With the cover open and the switch off, someone changing fuses faces the jaws, which are still live at 600 V. Design the upright screen between them. A 12 mm test finger must not get through, but the switch blades must.

Datum: x from the front face of the jaws' base, y from the unit's centreline, z from the floor sheet.

The jaws begin at x = 1. The floor sheet has windows from x = -3 to 0, 24.6 mm wide, at y = -100 and 45. A lid at z = 159 has the same windows at y = -180, -100, 45 and 185. The base is 26 mm high and 444 mm wide at its top.

Poles are at y = -125, 15 and 155. Each has two blades 4 mm thick with 6 mm between them, and in this plane they sweep from z = 46 to 142. Four barriers, 3 mm thick, are lowered in at y = ±70 and ±210, down to z = 26.

It would help to see the contacts. 500 a year.

A single slot for both blades of a pole would have to be about 18 mm wide, and a 12 mm finger would pass. So each blade gets its own slit of 7.5 mm, with a 3 mm web between the two. That leaves the 4 mm blade at least 1.5 mm a side. The slits run from z = 36 to 154, 10 mm or more beyond the sweep.

The screen is 2 mm clear polycarbonate, flame-retardant grade. It is tough enough for narrow webs, and the fitter can see whether the blades are out. All its features are flat, so a steel-rule die cuts it in one stroke.

It is 444 mm wide, like the base behind it, and fills the height between floor and lid. Two tabs below and four above, each 24 mm wide, stand in the windows, so it needs no screws.

Four slots, 3.6 mm wide and open at the top, let the barriers drop in afterwards.

The model, in CadQuery:

```python
"""Shield apron. Stands between the fuses and the live jaws, from floor sheet to lid. Each blade has a slit of its own, too narrow for a finger.
Drawn flat: X is the brief's y, Y is its z plus 79, and Z is its x plus 2.5."""

import cadquery as cq

AXIS_Z = 147
PLAY = 0.3
POLE_PITCH = 140
COPPER = 6
POLES = [i * POLE_PITCH + 15 for i in (-1, 0, 1)]  # planes of jaws and terminals
BARRIER_YS, BARRIER_T = [i * POLE_PITCH for i in (-1.5, -0.5, 0.5, 1.5)], 3
DECK_Z = 105
BASE_H = 26
LINER_T = 1.5
LEDGE_Z = DECK_Z - BASE_H - LINER_T
BLADE_T = 4
SHIELD_Z = 238
SHIELD_T = 2
APRON_TABS = (-180, -100, 45, 185)
TAB_W = 24


def rounded_plates(points, length, width, radius):
    """Plates of the shield's thickness with rounded corners, centred on the points."""
    return (
        cq.Workplane("XY")
        .pushPoints(points)
        .rect(length, width)
        .extrude(SHIELD_T)
        .edges("|Z")
        .fillet(radius)
    )


half, low = BARRIER_YS[-1] + 12, LEDGE_Z + LINER_T

apron = rounded_plates([(0, (low + SHIELD_Z) / 2)], 2 * half, SHIELD_Z - low, 3)

tabs = [(y, SHIELD_Z) for y in APRON_TABS] + [(y, low) for y in APRON_TABS[1:3]]
apron = apron.union(rounded_plates(tabs, TAB_W, 14, 3))

barriers = [(y, SHIELD_Z) for y in BARRIER_YS]
apron = apron.cut(
    rounded_plates(barriers, BARRIER_T + 0.6, 2 * (SHIELD_Z - DECK_Z + PLAY), 0.5)
)

blades = [
    (y + k * (COPPER + BLADE_T + 0.5) / 2, AXIS_Z + 27) for y in POLES for k in (-1, 1)
]
apron = apron.cut(rounded_plates(blades, BLADE_T + 3.5, 118, 2))

result = apron
```
